A spraying drone carries two small radars on the front crossbar of its landing gear, a level aluminium tube 18 mm outside with a 1.5 mm wall. The forward radar, 62 x 66 mm and 0.11 kg, must look 13° above the horizon and has two M3 threads 36 mm apart in its back; the ground radar, 56 x 56 x 13 mm and 0.06 kg, must look straight down and has two M3 threads 32 mm apart in its top, 14 mm behind its centre. Both angles must survive vibration, rinsing and landings at twice the weight, and be adjustable round the bar at assembly; 400 a year are needed.

The angle between the two radars matters most, so one profile holds both. A 3 mm back plate stands 16 mm ahead of the bar's axis, and a shelf of about the same thickness runs back from its foot, 13° off square. When the bracket is turned so that the plate leans back 13°, the shelf is level.

The section is constant, so I extrude it in 6061-T6 and saw 52 mm slices. A year's need is only 21 m, one short press run, and there is no bend to drift.

A 3 mm collar grips the bar. It is slit by 2 mm, and two M4 screws close it through ears behind, with clearance above and threads below. This lets the fitter set the angle and needs no hole in the tube. The radars take plain 3.4 mm holes.

The model, in CadQuery:

```python
"""Radar bracket."""

import math
import cadquery as cq

slit = 2
bar_d = 18
radar_lean, radar_face = 13, -16


def sin(degrees):
    return math.sin(math.radians(degrees))


def cos(degrees):
    return math.cos(math.radians(degrees))


def tan(degrees):
    return math.tan(math.radians(degrees))


def pair(points):
    """Places on the right, and their mirror images on the left."""
    return [(side * p[0], *p[1:]) for p in points for side in (1, -1)]


radar_clamp_y, shelf_z = 17, -22
half_width = 26


def radar_section():
    """Drawn with the forward radar's back plate upright, not yet leaned back: a closed collar, which is slit after extrusion, the plate ahead (toward -y) and a shelf below."""
    collar = cq.Workplane("YZ").circle(bar_d / 2 + 3).extrude(half_width, both=True)
    rise = 64 * tan(radar_lean)
    plate = (
        cq.Workplane("YZ", origin=(0, 0, -12))
        .polyline([
            (radar_face, 24),
            (radar_face, shelf_z - 3),
            (48, shelf_z - 3 + rise),
            (48, shelf_z + rise),
            (radar_face + 3, shelf_z + 0.7),
            (radar_face + 3, 24),
        ])
        .close()
        .extrude(half_width, both=True)
        .edges("|X").edges("<Y or >Y or >Z").fillet(1)
        .edges(cq.selectors.NearestToPointSelector((0, radar_face + 3, shelf_z + 0.7 - 12))).fillet(2)
    )
    link = cq.Workplane("XY").box(2 * half_width, 8, 6).translate((0, radar_face + 5, 0))
    clamp = (
        cq.Workplane("XY")
        .box(2 * half_width, 14, 12)
        .edges("|X").fillet(1)
        .translate((0, radar_clamp_y - 2, 0))
    )
    bore = cq.Workplane("YZ").circle(bar_d / 2).extrude(half_width, both=True)
    return collar.union(plate).union(link).union(clamp).cut(bore)


radar_screws = pair([(18, -15.5)])
shelf_plane = cq.Plane(
    origin=(0, radar_face, shelf_z - 15),
    xDir=(1, 0, 0),
    normal=(0, -sin(radar_lean), cos(radar_lean)),
)
shelf_screws = pair([(16, 52)])
clamp_screws = pair([(14, radar_clamp_y)])

bracket = (
    radar_section()
    .cut(
        cq.Workplane("XY")
        .box(2 * half_width, radar_clamp_y + 6, slit, centered=(True, False, True))
    )
    .cut(
        cq.Workplane("XZ", origin=(0, radar_face, 0))
        .pushPoints(radar_screws).circle(3.4 / 2).extrude(-3)
    )
    .cut(cq.Workplane(shelf_plane).pushPoints(shelf_screws).circle(3.4 / 2).extrude(3.2))
    .cut(
        cq.Workplane("XY", origin=(0, 0, 6))
        .pushPoints(clamp_screws).circle(4.5 / 2).extrude(-5)
    )
    .cut(
        cq.Workplane("XY", origin=(0, 0, -1))
        .pushPoints(clamp_screws).circle(4 / 2).extrude(-5)
    )
)

result = bracket
```
